Round the top of a robot's turret goes a red band with a point at the front, which shows from afar which way the robot faces; it also carries the turret's cover. The turret's flat top, the datum, is an oval 352 × 194 mm, measured to the sharp corner, with 64 mm end radii and sides that lean in by 6°; its edge is rounded by 7 mm, which leaves a flat of about 339 × 181 mm; six 4.2 mm tapping screws come up through its 4 mm wall, on the long axis 156 from the centre and at 75 × 69 from it, and reach 9 mm above the datum. The cover has a 3 mm wall on the same leaning oval, is bonded on 13 mm up, and weighs little; a fixed 122 mm column passes through the middle, rain must not get in at either joint, and 100 are needed a year.

An oval band with a hanging point and six bosses is too few a year for a mould and awkward to mill, so I print it in nylon and paint it red.

The band stands 2 mm proud of the turret, which makes the line visible and hides the joint. Its wall is about 9 mm thick and gives the cover's 3 mm edge a broad bonding face. Inside, a flange under 3 mm thick ties in the screw bosses and leaves an opening 138 mm across at its narrowest, 8 mm clear of the column.

The bosses are 11 mm across with 3.3 mm holes for the tapping screws. They reach 0.3 mm lower than the flange, so the ring stands on them and leaves an even bed for sealant on the flat. At the front the point drops 22 mm over the turret's nose as a thin skirt, with a gap of 0.7 mm to the leaning side behind, which opens out at the turret's rounded edge.

The model, in FreeCAD:

```python
"""Red ring. The red ring, with its point over the turret's nose.

The turret's flat top, the datum, lies at z = 598, with its centre at x = 46, y = 0; the front points to -x.
"""

import math
import FreeCAD as App
import Part
from FreeCAD import Vector

SIDES = (-1, 1)  # left, right


def cos(degrees):
    return math.cos(math.radians(degrees))


def tan(degrees):
    return math.tan(math.radians(degrees))


def grid(xs, ys):
    return [(x, y) for x in xs for y in ys]


def corners(x, y):
    return grid((-x / 2, x / 2), (-y / 2, y / 2))


def both(points):
    """An outline from its half at positive x."""
    return [*points, *[(-p[0], *p[1:]) for p in points[::-1] if p[0]]]


PAN_X = 46
TURRET_LONG, TURRET_WIDE, TURRET_NOSE, TURRET_DRAFT = 352, 194, 64, 6
RING_Z = 598
RING_HIGH = 13
RING_SCREWS = [(PAN_X + x, y) for x, y in ((-156, 0), (156, 0), *corners(150, 138))]


def oval(z, inset=0):
    """The turret's plan at a height: four arcs."""
    less = inset / cos(TURRET_DRAFT) + (z - RING_Z) * tan(TURRET_DRAFT)
    a, b, r = TURRET_LONG / 2 - less, TURRET_WIDE / 2 - less, TURRET_NOSE - less
    big = ((a - r) ** 2 + b * b - r * r) / (2 * (b - r))
    x, y = (a - r) * big / (big - r), (big - b) * r / (big - r)
    edges = []
    for side in SIDES:
        for arc in (
            ((side * x, -side * y), (side * a, 0), (side * x, side * y)),
            ((side * x, side * y), (0, side * b), (-side * x, side * y)),
        ):
            edges.append(Part.Arc(*[Vector(PAN_X + px, py, z) for px, py in arc]).toShape())
    return Part.Wire(edges)


def turret(low, high, inset=0):
    return Part.makeLoft([oval(low, inset), oval(high, inset)], True, True)


tip = PAN_X - TURRET_LONG / 2
ring = turret(RING_Z - 22, RING_Z + RING_HIGH, -2)
ring = ring.cut(turret(RING_Z - 23, RING_Z + 0.3, -0.7))  # it stands on its bosses, in a bed of sealant

# corners (y, z) or (y, z, radius)
point = both([(150, RING_Z + 30), (150, RING_Z - 1), (30, RING_Z - 1, 16), (0, RING_Z - 27, 9)])
profile = [Vector(tip - 20, p[0], p[1]) for p in point]
keep = Part.Face(Part.makePolygon(profile + profile[:1])).extrude(Vector(60, 0, 0))
for y, z, *radius in point:
    if radius:
        edges = [e for e in keep.Edges if all(math.hypot(v.Y - y, v.Z - z) < 0.01 for v in e.Vertexes)]
        keep = keep.makeFillet(radius[0], edges)
keep = keep.fuse(Part.makeBox(400, 300, 30, Vector(PAN_X - 200, -150, RING_Z - 1))).removeSplitter()
ring = ring.common(keep)

ring = ring.cut(Part.Face(oval(RING_Z, 28)).extrude(Vector(0, 0, 20)))
ring = ring.cut(Part.Face(oval(RING_Z, 8)).translated(Vector(0, 0, 3)).extrude(Vector(0, 0, 20)))
ring = ring.fuse([Part.makeCylinder(5.5, RING_HIGH, Vector(x, y, RING_Z)) for x, y in RING_SCREWS])  # bosses
ring = ring.removeSplitter()
ring = ring.cut([Part.makeCylinder(3.3 / 2, RING_HIGH, Vector(x, y, RING_Z)) for x, y in RING_SCREWS])

result = ring.removeSplitter()
Part.show(result)
```
